A toy excavator's digging arm comes off by hand. This is its lower link, which also has to stand on the floor. Datum: the heel of its foot, on the floor. The arm's other support there is its bucket's teeth, 104.6 mm ahead of the heel. The foot slides 28 mm into a channel, 18.3 mm wide under lips that leave 1.6 mm of height and a 16.4 mm opening. There a sprung ridge, 0.9 mm high, with a 38° flank that holds and a 19° one toward the mouth, must click behind something 4.3 mm ahead of the heel, in a groove 1.05 mm deep and 8.8 mm wide. The channel's far end is open between the lips, but narrows under them and so stops the foot. The next link hinges 29 mm behind the heel and 46.7 mm up, on a 2.5 mm pin, and swings 121°. A spur on it, 8.5 mm wide, swings down through this link's fork, up to 20 mm from the pin. Its tongue is 7.15 mm wide and 10.6 mm round; spigots to 9.1 mm carry two O-rings of 1.5 mm cord, which must be squeezed by a quarter. The foot sees 0.09 N m at worst, plus a child's handling. It should look like site steelwork. 60,000 a year.

Steelwork suggests a truss, and a truss moulds well: parted in its middle plane, both mould halves core the openings. Chords are about 1.5 mm thick and 16 mm wide, and the struts between them are 10 mm wide, so no section is heavy. ABS takes the knocks.

The foot is a flat rail, 18 mm wide and 1.5 mm thick, which fits under the lips with 0.1 mm above it. Its front end tapers to find the channel. If the lips bear two thirds of the channel's 28 mm apart, 0.09 N m loads them with only 5 N. Under the rail a peg, 1 mm deep with 38° flanks, meets the sprung ridge. The same peg touches the floor when the arm stands off the toy, with the bucket's teeth as its other support.

At the top, two 3 mm cheeks stand 9.4 mm apart. The mould halves can't reach between them, so a slide cores that gap and draws out upward. With the 7.15 mm tongue that leaves 1.125 mm for each O-ring, a quarter less than its cord. Ramps on the cheeks squeeze the rings on the way in, and 2.46 mm holes grip the pin.

CAD program (build123d, mm):

```python
"""Boom."""

import math
from build123d import *

def polar(centre, radius, degrees):
    return centre[0] + radius * math.cos(math.radians(degrees)), centre[1] + radius * math.sin(math.radians(degrees))


def heading(a, b):
    return math.degrees(math.atan2(b[1] - a[1], b[0] - a[0]))


SIDES = (1, -1)
WALL = 1.6
DRAFT, RIB_DRAFT = 1, 0.6
PIN_FAST = 2.46
LEAD_IN = 0.4  # at the mouth of a pin's hole
CATCH_FLANK = 38
BOOM_HALF = 8
CHORD = 1.5
FORK = (4.7, 7.7)
RING_LEAD = 0.7  # the ramp on a fork's cheek that squeezes its O-ring on the way in
BOOM_ELBOW = (29, 46.7)
SOLE = 1
FOOT_RAIL = 9
FOOT_PEG = -4.3


def outline(*points):
    """A closed sketch; a third number rounds that corner."""
    with BuildSketch() as sketch:
        Polygon(*(p[:2] for p in points), align=None)
        for p in points:
            if len(p) > 2:
                fillet(sketch.vertices().sort_by_distance((*p[:2], 0))[0], p[2])
    return sketch.face()


def flipped(points):
    return [(-p[0], *p[1:]) for p in points]


def both(*half):
    """A symmetric sketch from its right half."""
    points = [*half, *flipped([p for p in half if p[0]])[::-1]]
    flat = lambda k: not points[k][0] and points[k - 1][1] == points[k][1]
    return outline(*(p for k, p in enumerate(points) if not flat(k)))


def rect(u0, u1, v0, v1, r=0):
    return outline(*((u, v, r) if r else (u, v) for u, v in ((u0, v0), (u1, v0), (u1, v1), (u0, v1))))


def disc(d, at=(0, 0)):
    return Face(Wire.make_circle(d / 2, Plane((*at, 0))))


def ring(outer, inner, at=(0, 0)):
    return Face(disc(outer, at).outer_wire(), [disc(inner, at).outer_wire()])


def strip(a, b, wide):
    way = heading(a, b)
    return outline(*(polar(p, wide / 2, way + side) for p, side in ((a, 90), (a, -90), (b, -90), (b, 90))))


def inset(sketch, by=WALL):
    return Face(sketch.outer_wire().offset_2d(-by, kind=Kind.INTERSECTION))


def border(sketch, wide):
    return Face(sketch.outer_wire(), [inset(sketch, wide).outer_wire()])


def merged(*sketches):
    return sketches[0].fuse(*sketches[1:]).clean().face()


def prisms(axis, start, end, sketches, draft=DRAFT):
    """Sketches drawn out along an axis, narrowing from start to end. Across x they are (y, z), across y (x, z)."""
    plane, sign = {"x": (Plane.YZ, 1), "y": (Plane.XZ, -1), "z": (Plane.XY, 1)}[axis]
    base, way, solids = plane.offset(sign * start), plane.z_dir * sign * (end - start), []
    for sketch in sketches:
        solid = Solid.extrude(base * sketch, way)
        walls = [f for f in solid.faces() if abs(f.normal_at().dot(way)) < 1e-3]
        solids.append(solid.draft(walls, Plane(base.origin, z_dir=way), draft) if draft else solid)
    return solids


def pad(axis, start, end, *sketches, draft=DRAFT, within=None, at=None, mode=Mode.ADD):
    """A drafted extrusion; within is a body that trims it, at a place to put it."""
    solids = prisms(axis, start, end, sketches, draft)
    if within:
        solids = [part for solid in solids for part in (solid & within).solids()]
    add([at * solid for solid in solids] if at else solids, mode=mode)


def pocket(*args, **words):
    pad(*args, **words, mode=Mode.SUBTRACT)


def pin_hole(axis, mouth, end, d, *places):
    """Holes for pins, each with a lead-in at its mouth."""
    r, deep, k = d / 2, abs(end - mouth), "xyz".index(axis)
    section = Plane.XZ * outline((0, -0.2), (r + LEAD_IN, -0.2), (r + LEAD_IN, 0), (r, LEAD_IN), (r, deep), (0, deep))
    way = [math.copysign(1, end - mouth) * (n == k) for n in range(3)]
    add([Plane((*at[:k], mouth, *at[k:]), z_dir=way).location * Solid.revolve(section, 360, Axis.Z) for at in places], mode=Mode.SUBTRACT)


def cheek_ramps(place, rim):
    """Cuts a ramp into the rim of both cheeks of a fork. The pin lies along the place's z; the tongue comes in from its +y."""
    ramp = lambda s: Plane.XZ * outline((rim - RING_LEAD - 0.2, s * (FORK[0] - 0.3)), (rim + 0.3, s * (FORK[0] - 0.3)), (rim + 0.3, s * (FORK[0] + RING_LEAD + 0.2)))
    add([place * Solid.revolve(ramp(s), 180, Axis.Z) for s in SIDES], mode=Mode.SUBTRACT)


def slab(sketch, axis="x", reach=80):
    """A side view, drawn out right across the piece."""
    return prisms(axis, -reach, reach, [sketch], 0)[0]


PEG_FLAT, PEG_RUN = 0.6, SOLE / math.tan(math.radians(CATCH_FLANK))  # half the tip of the boom's peg, and the length of each flank


def both_ways(half, *sketches, **words):
    """Drawn out to each side of the parting at y = 0."""
    for s in SIDES:
        pad("y", 0, s * half, *sketches, draft=RIB_DRAFT, **words)


def truss(edge, panels, half):
    """Chords along an outline, and narrower struts between its panels."""
    rim = inset(outline(*edge), -CHORD / 2)
    both_ways(BOOM_HALF, border(rim, CHORD + 0.1))
    both_ways(half, Face(outline(*edge).outer_wire(), [inset(outline(*panel), CHORD / 2 - 0.05).outer_wire() for panel in panels]))


def boom_fork():
    """The room between the boom's two cheeks, which opens upward; the next link's spur swings into it."""
    room = slab(outline((17, 41.2), (22, 37.4), (22.4, 26), (38, 26), (38, 90), (17, 90)), "y")
    return prisms("z", 90, 25, [rect(10, 45, -FORK[0] - 0.45, FORK[0] + 0.45)], RIB_DRAFT)[0] & room


sole = SOLE + CHORD / 2
toe, heel, knee, belly, web, crown, chin = (-27.6, sole), (-0.6, sole), (-12.4, 14.4), (13, 18.6), (9.6, 31.6), (19, 38.8), (26.6, 33)
with BuildPart() as boom:
    truss((toe, heel, belly, chin, crown, web, knee), ((toe, heel, knee), (heel, belly, knee), (knee, belly, web), (belly, chin, web),
        (web, chin, crown)), 5)
    taper = slab(outline((-27, 0.95 - FOOT_RAIL), (-24, -FOOT_RAIL - 0.5), (0, -FOOT_RAIL - 0.5), (0, FOOT_RAIL + 0.5), (-24, FOOT_RAIL + 0.5), (-27, FOOT_RAIL - 0.95)), "z")
    both_ways(FOOT_RAIL, outline((-27, SOLE), (-0.2, SOLE), (-0.2, SOLE + CHORD), (-25.6, SOLE + CHORD), (-27, SOLE + 1)), within=taper)
    peg = Pos(FOOT_PEG, 0) * both((0, 0), (PEG_FLAT, 0), (PEG_FLAT + PEG_RUN, SOLE), (PEG_FLAT + PEG_RUN, SOLE + 1), (0, SOLE + 1))
    both_ways(2.4, rect(-31.2, -25, 3.2, 6.4, 1), peg)
    both_ways(FORK[1], merged(disc(12.6, BOOM_ELBOW), outline((20, 38.6), (26.8, 33.4), polar(BOOM_ELBOW, 6, -20), polar(BOOM_ELBOW, 6, 200))))
    both_ways(FORK[1] - 0.2, strip(polar(chin, 7, heading(chin, web)), chin, CHORD + 0.1))
    add(boom_fork(), mode=Mode.SUBTRACT)
    cheek_ramps(Pos(BOOM_ELBOW[0], 0, BOOM_ELBOW[1]) * Plane.XZ.location, 6.2)
    pocket("y", -FORK[1], 0.5 - FORK[1], ring(9.6, 6.6, BOOM_ELBOW), draft=0)
    pin_hole("y", FORK[1], -FORK[1], PIN_FAST, BOOM_ELBOW)

result = boom.part
```
